- Floor of a sheet-metal tower in which blowers cool plastic pellets. The tower stands on it.
- Datum: x = 0 on the tower's front face, y = 0 in its middle.
- The walls are 2 mm sheet; inside they leave x 2 to 598 and y ±308. They are fixed to the floor.
- Four M12 levelling feet at x 50 and 550, y ±260, with nuts welded on top and lock nuts below. The floor's underside is 50 above the ground.
- A bracket plate is welded on at x 315 to 321, y ±70.
- The blowers draw up to 680 m³/h, partly from below.
- One M20 x 1.5 cable gland at x 175, y -235, without a nut.
- Tower with contents: about 2 kN.
- 240 a year.

The feet carry about 500 N each and stand 48 mm from the nearest walls, so the floor is hardly bent. I choose 5 mm S235 plate rather than the walls' 2 mm because the gland has no nut: 5 mm gives it three turns of thread, and 2 mm would give one. It also keeps flat under the welded foot nuts and bracket.

The plate is to be laser-cut, dropped inside the walls and welded along them. The room between the walls is 596 x 616 mm. A plate of that size would have no play, and bent sheet can easily be 0.5 mm out, so it might not go in. I therefore make it 595 x 615 mm, 0.5 mm less on each side; the weld bridges that gap. The feet pass through 13.5 mm holes, which leave the M12 spindles some play.

Air enters through one opening, 170 x 440 mm, behind the bracket. If all 680 m³/h came this way, it would move at only 2.5 m/s. The opening's corners have a 20 mm radius.

CAD program (build123d, mm):

```python
"""Tower floor."""

import math
from build123d import *

X, Y, Z = Vector(1, 0, 0), Vector(0, 1, 0), Vector(0, 0, 1)
CUT = Mode.SUBTRACT
CLEAR = {4: 4.5, 5: 5.5, 6: 6.6, 8: 9, 10: 11, 12: 13.5, 16: 17.5, 20: 22}
SHEET = 2


def both(half, centre=0):
    return (centre - half, centre + half)


def grid(us, vs):
    return [(u, v) for u in us for v in vs]


COOLER_D = 600
COOLER_HALF = 310
COOLER_FEET = grid((50, 550), both(260))
COOLER_FLOOR_T = 5
COOLER_FLOOR_GAP = 0.5  # to the wall on each side, so that the floor drops in; the weld bridges it
COOLER_GLAND = (175, -235)


def outline(points):
    """A face through (u, v) or (u, v, corner radius)."""
    corners = []
    for k, point in enumerate(points):
        here, before, after = (Vector(*p[:2]) for p in (point, points[k - 1], points[(k + 1) % len(points)]))
        if len(point) < 3 or not point[2]:
            corners.append((here, None, here))
            continue
        a, b = (before - here).normalized(), (after - here).normalized()
        half = math.acos(a.dot(b)) / 2
        reach = point[2] / math.tan(half)
        corners.append((here + a * reach, here + (a + b).normalized() * (point[2] / math.sin(half) - point[2]), here + b * reach))
    edges = []
    for (start, crown, end), following in zip(corners, corners[1:] + corners[:1]):
        if crown is not None:
            edges.append(Edge.make_three_point_arc(start, crown, end))
        if (following[0] - end).length > 1e-6:
            edges.append(Edge.make_line(end, following[0]))
    return Face(Wire(edges))


def rect(us, vs, r=0):
    return outline([(us[0], vs[0], r), (us[1], vs[0], r), (us[1], vs[1], r), (us[0], vs[1], r)])


def disc(d, at=(0, 0)):
    return Face(Wire.make_circle(d / 2, Plane(origin=(*at, 0))))


def prism(axis, sketches, span, mode=Mode.ADD):
    """Extrudes along an axis. Sketches lie in (y, z) for "X", (x, z) for "Y" and (x, y) for "Z"; a Plane serves as an axis too."""
    plane, way = (axis, axis.z_dir) if isinstance(axis, Plane) else {"X": (Plane.YZ, X), "Y": (Plane.XZ, Y), "Z": (Plane.XY, Z)}[axis]
    place = Location(way * span[0]) * plane.location
    sketches = sketches if isinstance(sketches, list) else [sketches]
    extrude([sketch.moved(place) for sketch in sketches], amount=span[1] - span[0], dir=way, mode=mode)


def block(xs, ys, zs, mode=Mode.ADD, r=0):
    prism("Z", rect(xs, ys, r), zs, mode)


def boss(axis, d, span, spots=((0, 0),), mode=Mode.ADD):
    prism(axis, [disc(d, spot) for spot in spots], span, mode)


def drill(axis, d, span, spots=((0, 0),)):
    boss(axis, d, span, spots, CUT)


def cooler_plan():
    inset = SHEET + COOLER_FLOOR_GAP
    return rect((inset, COOLER_D - inset), both(COOLER_HALF - inset), 3)


with BuildPart() as part:
    prism("Z", cooler_plan(), (0, COOLER_FLOOR_T))
    drill("Z", CLEAR[12], (0, COOLER_FLOOR_T), COOLER_FEET)
    drill("Z", 20, (0, COOLER_FLOOR_T), [COOLER_GLAND])
    block((330, 500), (-220, 220), (0, COOLER_FLOOR_T), CUT, 20)  # air inlet

result = part.part
```
